A motor on a picking robot's platform turns this shaft, which carries the gripper and leads vacuum through its middle. Heights z, in mm, tip at −60.

- Bearings with 12 bore: z −8 to −2 and 40 to 45. Each is pressed on from its own end.
- Magnet ring, 14 bore, bonded on from above, z 5 to 31; an encoder ring of the same bore, up to 39.5.
- Rotary union on top: M8 × 1 spindle, 7 long, seated at z = 45.
- Gripper flange: reamed 12 bore, z −8 to −34.4, held by M4 set screws at −19 and −27. Its face is at −39.5.
- Below that face, 20.5 of free spindle end, 8 in diameter, with an M5 vacuum port.
- The lower bearing's housing has a 21 hole above it.
- 1.5 N·m; 50 N sideways at the tip, 60 N down.
- Dry room; 120 a year.

Every neighbour slides on from an end, so the diameters step down from a 17 mm shoulder in the middle. The magnet ring stands on that shoulder, and a 15 mm collar under it rests on the lower bearing.

Free-cutting 303 stainless suits the long bores and needs no coating. The shaft is turned from both ends; journals and seats are then ground between centres, which makes them concentric. The bearing journals are 12.005 mm for a light press. The flange's seat is 11.98 mm, so that it slides.

The air bore is 7 mm from the top, but must narrow before the 8 mm end: below z = −19 it is 4.2 mm. At the end's root, 50 N × 26 mm / 46 mm³ = 28 MPa.

One flat, 5.3 mm from the axis, takes both set screws, so their marks can't jam the flange.

The part in FreeCAD (millimetres):

```python
"""Tool shaft."""

import FreeCAD as App
import Part
from FreeCAD import Vector

PITCH = {3: 0.5, 4: 0.7, 5: 0.8, 6: 1, 8: 1.25, 16: 2}
FINE_PITCH = 1  # M8 x 1
PLATE_Z = (-6, -2)
ENCODER_Z = (37.5, 40)
MAGNET_BORE = 14
MAGNET_Z = (5, 31)
BOND_GAP = 0.04
LOWER_BEARING, UPPER_BEARING = (12, 24, 6), (12, 21, 5)  # 6901 and 6801
JOURNAL_D = LOWER_BEARING[0] + 0.005  # k5; each inner ring is pressed on by itself, up to a shoulder
LOWER_BEARING_Z, UPPER_BEARING_Z = PLATE_Z[1] - LOWER_BEARING[2], ENCODER_Z[1]
SHAFT_TOP = UPPER_BEARING_Z + UPPER_BEARING[2]
SHAFT_COLLAR, ROTOR_SHOULDER, SHOULDER_FROM = 15, 17, 1
FLAT_Z = (-31, -15)
FLAT_AT = 5.3
AIR_BORE_Z = -19
STUB_D, STUB_FROM, TIP_Z = 8, -34, -60
SLIP = 0.02  # play of a spigot or pin that slides in


def half_section(*points):
    """A profile of (radius, z) corners, to be revolved about Z."""
    corners = [Vector(r, 0, z) for r, z in points]
    return Part.Face(Part.makePolygon(corners + corners[:1]))


TOOL_PORT = 7
JOURNAL, ROTOR_SEAT = LOWER_BEARING[0] / 2, MAGNET_BORE - BOND_GAP
SHAFT_PROFILE = [(STUB_D / 2 - 0.5, TIP_Z), (STUB_D / 2, TIP_Z + 0.5), (STUB_D / 2, STUB_FROM), (JOURNAL - 0.5, STUB_FROM), (JOURNAL - SLIP / 2, STUB_FROM + 0.5),
                 (JOURNAL - SLIP / 2, LOWER_BEARING_Z), (JOURNAL_D / 2, LOWER_BEARING_Z + 0.3), (JOURNAL_D / 2, PLATE_Z[1]),
                 (SHAFT_COLLAR / 2, PLATE_Z[1]), (SHAFT_COLLAR / 2, SHOULDER_FROM), (ROTOR_SHOULDER / 2, SHOULDER_FROM), (ROTOR_SHOULDER / 2, MAGNET_Z[0]),
                 (ROTOR_SEAT / 2, MAGNET_Z[0]), (ROTOR_SEAT / 2, UPPER_BEARING_Z - 0.2), (ROTOR_SEAT / 2 - 0.2, UPPER_BEARING_Z),
                 (JOURNAL_D / 2, UPPER_BEARING_Z), (JOURNAL_D / 2, SHAFT_TOP - 0.3), (JOURNAL_D / 2 - 0.3, SHAFT_TOP)]

shaft = half_section((0, TIP_Z), *SHAFT_PROFILE, (0, SHAFT_TOP)).revolve(Vector(0, 0, 0), Vector(0, 0, 1), 360)

top, tip = Vector(0, 0, SHAFT_TOP), Vector(0, 0, TIP_Z)
down, up = Vector(0, 0, -1), Vector(0, 0, 1)
cuts = [
    Part.makeCylinder(8 / 2, TOOL_PORT + 2, top, down),  # M8 x 1 for the rotary union
    Part.makeCylinder((8 - FINE_PITCH) / 2, SHAFT_TOP - AIR_BORE_Z, top, down),
    Part.makeCone(0, (8 - FINE_PITCH) / 2, 1.25, Vector(0, 0, AIR_BORE_Z - 1.25)),  # the drill's point
    Part.makeCylinder(5 / 2, TOOL_PORT, tip, up),  # M5 air port for a suction cup
    Part.makeCylinder((5 - PITCH[5]) / 2, AIR_BORE_Z - TIP_Z, tip, up),
    Part.makeBox(JOURNAL, 2 * JOURNAL, FLAT_Z[1] - FLAT_Z[0], Vector(FLAT_AT, -JOURNAL, FLAT_Z[0])),
]
for tool in cuts:
    shaft = shaft.cut(tool)

result = shaft.removeSplitter()
Part.show(result)
```
